- Measures the vacuum of the suction cups with which a load port's door grips a pod's door, so that the controller knows the cups have gripped. Working range is -60 to -80 kPa; supply is 5 V.
- Datum: the upper face of a circuit board, at the sensor's centre; z points up.
- Board: no holes under the sensor. Two rows of four solder pads run along x at 2.54 mm pitch, for feet whose tips lie 18 mm apart along y. The sensor is soldered on.
- Tube: soft polyurethane, 4 mm outside, 2.5 mm inside, with 76 mm free between its two ports. It comes from an upward-facing port at x -10, y -45, z 27.9 mm, arches over and comes down on the sensor's axis. It ends here, so no air flows through.
- Clean room, 18 to 30 C, clean air.
- 150 a year.

At 150 a year, neither a mould nor a calibration rig pays, so this is a catalogue sensor for 0 to -115 kPa. Even a full vacuum, about -101 kPa, stays inside that range.

The housing is moulded in PPS, which melts near 280 C and so keeps its shape while the feet are soldered. It is 10.6 mm square and 5 mm high. Eight flat feet reach 3.7 mm out from under it, where their joints can be seen and touched up.

The port points straight up to meet the arching tube. Its 3 mm stem stretches the 2.5 mm tube bore by 0.5 mm, which seals it. Vacuum draws the tube on, with 0.08 N/mm² x 7.1 mm² = 0.6 N, so no clip is needed. A 6 mm collar stops the tube 2 mm above the housing. The bore is only 1.5 mm, enough where no air flows, and leaves the stem a 0.75 mm wall.

CAD program (build123d, mm):

```python
"""Vacuum sensor."""

from math import acos, sin, tan
from build123d import *

CUT = Mode.SUBTRACT
BARB_H = 13


def span(pair):
    return pair[1] - pair[0]


def contour(*corners, mode=Mode.ADD):
    """A closed outline through corners (u, v) or (u, v, radius)."""
    points, edges, ends = [Vector(c[0], c[1]) for c in corners], [], []
    for k, (corner, point) in enumerate(zip(corners, points)):
        if len(corner) == 2:
            ends.append((point, point))
            continue
        back, ahead = ((points[n % len(points)] - point).normalized() for n in (k - 1, k + 1))
        half, r = acos(back.dot(ahead)) / 2, corner[2]
        ends.append((point + back * (r / tan(half)), point + ahead * (r / tan(half))))
        edges.append(Edge.make_three_point_arc(ends[-1][0], point + (back + ahead).normalized() * (r / sin(half) - r), ends[-1][1]))
    edges += [Edge.make_line(a[1], b[0]) for a, b in zip(ends, ends[1:] + ends[:1]) if (a[1] - b[0]).length > 1e-6]
    face = Face(Wire(edges))
    add(face if face.normal_at().Z > 0 else -face, mode=mode)


def block(x, y, z, mode=Mode.ADD):
    """A box between three pairs of limits."""
    with Locations((sum(x) / 2, sum(y) / 2, sum(z) / 2)):
        Box(abs(span(x)), abs(span(y)), abs(span(z)), mode=mode)


def turned(*corners, at=Location(), mode=Mode.ADD):
    """A body of revolution about the z axis of a place, from corners (diameter, z) or (diameter, z, radius)."""
    with BuildSketch(Plane.XZ, mode=Mode.PRIVATE) as section:
        contour(*[(c[0] / 2, *c[1:]) for c in corners])
    add(at * Solid.revolve(section.sketch.face(), 360, Axis.Z), mode=mode)


def drill(places, d, depth, start=0):
    """Holes down the z axis of each place, from start under it."""
    with Locations(*[place * Pos(0, 0, -start - depth / 2) for place in places]):
        Cylinder(d / 2, depth, mode=CUT)


with BuildPart() as p:
    block((-5.3, 5.3), (-5.3, 5.3), (0, 5))
    turned((0, 5), (6, 5), (6, 7), (3, 7), (3, BARB_H), (0, BARB_H))
    with BuildSketch():
        with GridLocations(2.54, 0, 4, 1):
            Rectangle(1, 18)
    extrude(amount=0.6)
    drill([Pos(0, 0, BARB_H)], 1.5, 8)

result = p.part
```
